- Closes the back of a spindle housing that turns end over end at up to 400 deg/s. Distances are behind that turning axis.
- Housing: spigot 211.8 diameter from 78 to 90, shoulder 220 diameter at 78, six M4 threads pointing outward at 84.
- Inside stand balance plates, 208 diameter, on four studs that end at 219.
- Outside, a fixed beam passes 327 from the axis.
- It comes off whenever the balance is changed, with the spindle lying level.
- Keeps fingers and dust from the plates and a slip ring; dry indoor air, full view.
- 12 a year.

The studs fix the depth: the inner face lies at 220, 1 mm behind them, and the outer at 224. With an 8 mm chamfer the rim sweeps about 246, well inside the beam at 327.

The bore is 212. It slides over the spigot for 12 mm and clears the plates by 2. Walls and end are 4 thick, stiff enough to be handled often, and the inside corner is sloped so the chamfer does not thin it much. The six screws go in radially near the open edge, where a key reaches them from the side.

I turn it from 6061-T6 and anodise it. About nine tenths of the billet becomes chips, but at 12 a year that is easier to bear than a spinning form, and the spigot fit comes straight off the lathe.

CAD program (OpenSCAD, mm):

```openscad
// Rear cover. The turning axis crosses z = 0, and distances behind it are negative z:
// the open edge is at -78, the closed end at -224.

$fn = 96;
eps = 0.01;

EDGE = 0.5;  // lead-in and edge break
CLEARANCE_M4 = 4.5;  // ISO 273
BACK_D = 220;
BACK_END = -224;
BACK_EDGE = 8;
BACK_WALL = 4;
BACK_CORNER = 5;
BACK_LAP = 12;
BACK_SCREWS = 6;

STACK = 30;
WINDING_GAP = 1.5;
SMALL_ENDS = 7.5;  // height of the end windings
ROLL_STACK_Z = 96;
ROLL_PLATE_Z = ROLL_STACK_Z + STACK + SMALL_ENDS + WINDING_GAP;
ROLL_ZERO = 45;

BARREL_BACK = ROLL_ZERO - ROLL_PLATE_Z;
BACK_BORE = BACK_D - 2 * BACK_WALL;
BACK_SCREW_Z = BARREL_BACK + BACK_LAP / 2;
BACK_OPEN = BARREL_BACK + BACK_LAP;

// Half section of the cover, as (radius, z) corners.
module back_section() {
    polygon([
        [0, BACK_END],
        [BACK_D / 2 - BACK_EDGE, BACK_END],
        [BACK_D / 2, BACK_END + BACK_EDGE],
        [BACK_D / 2, BACK_OPEN - EDGE],
        [BACK_D / 2 - EDGE, BACK_OPEN],
        [BACK_BORE / 2 + EDGE, BACK_OPEN],
        [BACK_BORE / 2, BACK_OPEN - EDGE],
        [BACK_BORE / 2, BACK_END + BACK_WALL + BACK_CORNER],
        [BACK_BORE / 2 - BACK_CORNER, BACK_END + BACK_WALL],
        [0, BACK_END + BACK_WALL]
    ]);
}

// Clearance holes for the cover screws, radially through the wall.
module cover_screws() {
    depth = BACK_WALL + 1;
    for (k = [0 : BACK_SCREWS - 1])
        rotate([0, 0, 30 + 360 * k / BACK_SCREWS])
            translate([BACK_D / 2 - depth, 0, BACK_SCREW_Z])
                rotate([0, 90, 0])
                    cylinder(d = CLEARANCE_M4, h = depth + eps);
}

difference() {
    rotate_extrude($fn = 360) back_section();
    cover_screws();
}
```
